The part is one half of the upright wall of a bin that catches surplus metal powder in a vacuum chamber. A second, identical half turned by 180° closes the box.

- Bin floor: a plate 126 × 336 mm, 1.5 mm thick, lying on the chamber floor. Both halves are welded to it and to each other.
- Powder falls from a slot 30 × 310 mm, centred above the bin. The underside of the deck with the slot is 495 mm above the chamber floor.
- Contents after a tall job: about 7 litres, up to 40 kg in copper.
- The bin is drawn out and carried by its upper end, and emptied after every job.
- No crevice or coating that sheds into the powder or gives off gas.
- 48 halves a year.

Two equal L-shaped halves need one drawing and one corner bend each, where a wall in one piece would need three and close on itself in the press brake. Each half has a 120 mm and a 330 mm leg. The long leg stops 1.5 mm short, so it butts against the inside of its twin. I choose 1.5 mm 304, laser-cut and left bare, since paint would give off gas in vacuum. At 480 mm high on its 1.5 mm floor the bin passes 13.5 mm under the deck. The short leg has a hand hole 87 mm wide, with a lip on its upper edge, 28 mm clear height under the lip and 12 mm lower corners. Its lower edge is 430 mm up, so about 16 litres fit below it and powder doesn't run out. Without the lip the hole isn't safe to carry by: full of copper the bin weighs about 46 kg, and even with two people, one at each end, 23 kg presses a bare 1.5 mm edge into the fingers with almost 2 N/mm². So the lip is 84 mm long and bent outward to stand out 15 mm, with 3 mm outside radius; this spreads the load over ten times the width, at less than 0.2 N/mm², and costs each half a second bend, made first, while the sheet is flat. The lip's free corners have a 5 mm radius and its cut edge is filed round, since the fingers wrap round them from outside. With 12 mm upper corners the hole's upper edge would be too short for the lip, so these two corners are square. A gap of 1.5 mm at each end of the lip is its relief cut, and runs up to where the bend begins. Over both lips the bin is 360 mm long.

CAD program (CadQuery, mm):

```python
"""Bin wall."""

import cadquery as cq

BIN, BIN_T = (120, 330, 480), 1.5
LIP = (84, 15, 5)  # of the hand hole: length, reach, corner radius

x, y, high = BIN[0] / 2, BIN[1] / 2, BIN[2]
bend = 2 * BIN_T  # outside radius
under = high - 22  # underside of the lip

wall = (
    cq.Workplane("XY")
    .moveTo(-x, -y)
    .lineTo(x - bend, -y)
    .tangentArcPoint((x, -y + bend), relative=False)
    .lineTo(x, y - BIN_T)
    .lineTo(x - BIN_T, y - BIN_T)
    .lineTo(x - BIN_T, -y + bend)
    .tangentArcPoint((x - bend, -y + BIN_T), relative=False)
    .lineTo(-x, -y + BIN_T)
    .close()
    .extrude(high)
)

# hand hole; the gaps beside the lip are its relief cuts, up to where the bend begins
hand_hole = (
    cq.Workplane("XZ", origin=(0, -y, high - 36 + bend / 2))
    .rect(LIP[0] + 2 * BIN_T, 28 + bend)
    .extrude(5, both=True)
    .edges("|Y and <Z")
    .fillet(12)
)

# lip, with the strip of wall that it hangs from; its cut edge is filed round
lip = (
    cq.Workplane("YZ", origin=(-LIP[0] / 2, 0, 0))
    .moveTo(-y - LIP[1], under)
    .lineTo(-y + BIN_T - bend, under)
    .tangentArcPoint((-y + BIN_T, under + bend), relative=False)
    .lineTo(-y + BIN_T, high)
    .lineTo(-y, high)
    .lineTo(-y, under + bend)
    .tangentArcPoint((-y + BIN_T - bend, under + BIN_T), relative=False)
    .lineTo(-y - LIP[1], under + BIN_T)
    .close()
    .extrude(LIP[0])
    .faces("<Y")
    .edges("|Z")
    .fillet(LIP[2])
)

result = wall.cut(hand_hole).union(lip)
```
